Inverters, relays and terminals of a tray store are mounted and wired on a bench, on one panel that then goes into the cabinet.

Positions from the panel's centre, x then y, in mm:
- Four M8 threaded bosses in the cabinet: ±360, ±430.
- Three top-hat rails, M5 screws at x ±300, y 340, 130 and -380.
- Two inverters at -130 and -230, -110; two braking resistors at -365, 295 and -365, 50. Each has M5 screws 97 above and below.
- Cable clips, M4: 183, 343 and 388, all at y -20.
- The cabinet's front opening is 830 wide and 1,130 high. Cables need 100 above and below the panel, inside a height of 1,196.
- The devices weigh about 7 kg. Rails and inverters must be earthed through the panel. The supply's earth comes in at earth terminals clipped on the lowest rail.
- Screws are driven from the front only.
- Six a year.

All screws go in from the front, so the panel itself must hold the threads. Plate of 5 mm gives an M5 screw a full diameter of thread, and it is stiff enough for 7 kg of devices. It is S235, cut by laser, with fourteen M5 and three M4 holes tapped through.

At 800 x 920 mm it passes the 830 mm opening with 15 mm on each side. It leaves 138 mm above and below for cables, where 100 is asked. The corners are rounded to 10 mm.

Four 10 mm holes fit over the bosses' M8 bolts and give 1 mm of play for the welded bosses.

The finish matters here. Paint would insulate the rails and inverters from the plate, so it is zinc plated. It takes its own earth from the lowest rail, through that rail's screws, and earths whatever else is screwed to it. The price is weight: the bare plate is about 29 kg. With its devices it is about 36 kg, rails and wires not counted, and two people lift it in.

The part in CadQuery (millimetres):

```python
"""Backplate."""

import cadquery as cq

THIN_PLATE = 5
CLIP_ARM = 8
CABINET_CLIP = 10
PANEL_LANES = (170, 330, 375)
PANEL_CLIP_Y = -20
CABINET_CLIP_ARM = CLIP_ARM + CABINET_CLIP / 2
BACKPLATE_W = 800
BACKPLATE_H = 920
BOSSES = [(x, y) for x in (-360, 360) for y in (-430, 430)]
DIN_Y = (340, 130, -380)
DIN_SCREW = 300
LIFT_LANES = (-130, -230)  # brake relay, inverter and gland of each lift stand above one another
INVERTERS = [(x, -110) for x in LIFT_LANES]
RESISTORS = [(-365, 295), (-365, 50)]
EAR = 97

plate = (
    cq.Workplane("XY")
    .box(BACKPLATE_W, BACKPLATE_H, THIN_PLATE, centered=(True, True, False))
    .edges("|Z")
    .fillet(10)
    .faces(">Z")
    .workplane(origin=(0, 0, 0))
    .pushPoints(BOSSES)
    .hole(10)
    .pushPoints(
        [(k * DIN_SCREW, y) for y in DIN_Y for k in (-1, 1)]
        + [(x, y + k * EAR) for x, y in INVERTERS + RESISTORS for k in (-1, 1)]
    )
    .hole(5)
    .pushPoints([(x + CABINET_CLIP_ARM, PANEL_CLIP_Y) for x in PANEL_LANES])
    .hole(4)
)

result = plate
```
